Slotted light sensors on the floor of a linear axis tell where the carriage is, and this piece interrupts their beams; each axis has two, so 1,200 a year. It hangs from the carriage's flat underside. The sensor's slot is 5 mm wide, open at the top, and runs from 36 to 45 mm below that face. Two M3 screws come down through the carriage, 14 mm apart along the travel, on a line 8.5 mm to one side of the slot's middle. The leading edge must lie 2 mm behind the carriage's end, and other parts begin 29 mm behind that end. Once a beam is cut it must stay cut for another 22.5 mm of travel, to the end of a crash. Nothing touches the piece in use.

A thin blade with a foot is a job for sheet steel: cut by laser, bent once. I use DC01, 1.21 mm thick, which leaves 1.9 mm on each side in the 5 mm slot.

The blade hangs 43.5 mm down, so it dips 7.5 mm into the slot and stays 1.5 above its bottom. It is 26 mm long. That covers the 22.5 mm of travel for which the beam must stay dark, and ends 1 mm before the next part.

The foot reaches 13.5 mm sideways from the blade's middle and carries the two holes, 14 mm apart. The screws come from above and a nut below would be hard to hold, so the holes are 4.2 mm, for clinch nuts pressed into the sheet. The free corners are rounded to 2 mm.

The part in CadQuery (millimetres):

```python
"""Flag. Hangs under the carriage's roof, z = 0; its blade lies about y = 0."""

import cadquery as cq

CLINCH_SHANK = (4.2, 0.9)
ROOF_Z = 61.5
FLAG_T, FLAG_L, FLAG_FOOT, FLAG_Z = 1.21, 26, 13.5, 18
FLAG_HOLE, FLAG_PITCH, FLAG_R = 8.5, 14, 2


t, drop = FLAG_T, ROOF_Z - FLAG_Z
flag = (
    cq.Workplane("YZ")
    .moveTo(-t / 2, -drop)
    .lineTo(t / 2, -drop)
    .lineTo(t / 2, -2 * t)
    .tangentArcPoint((1.5 * t, -t), relative=False)
    .lineTo(FLAG_FOOT, -t)
    .lineTo(FLAG_FOOT, 0)
    .lineTo(1.5 * t, 0)
    .tangentArcPoint((-t / 2, -2 * t), relative=False)
    .close()
    .extrude(FLAG_L / 2, both=True)
    .edges("(|Y and <Z) or (|Z and >Y)")
    .fillet(FLAG_R)
)
holes = (
    cq.Workplane("XY")
    .center(0, FLAG_HOLE)
    .rarray(FLAG_PITCH, 1, 2, 1)
    .circle(CLINCH_SHANK[0] / 2)
    .extrude(-t)
)

result = flag.cut(holes)
```
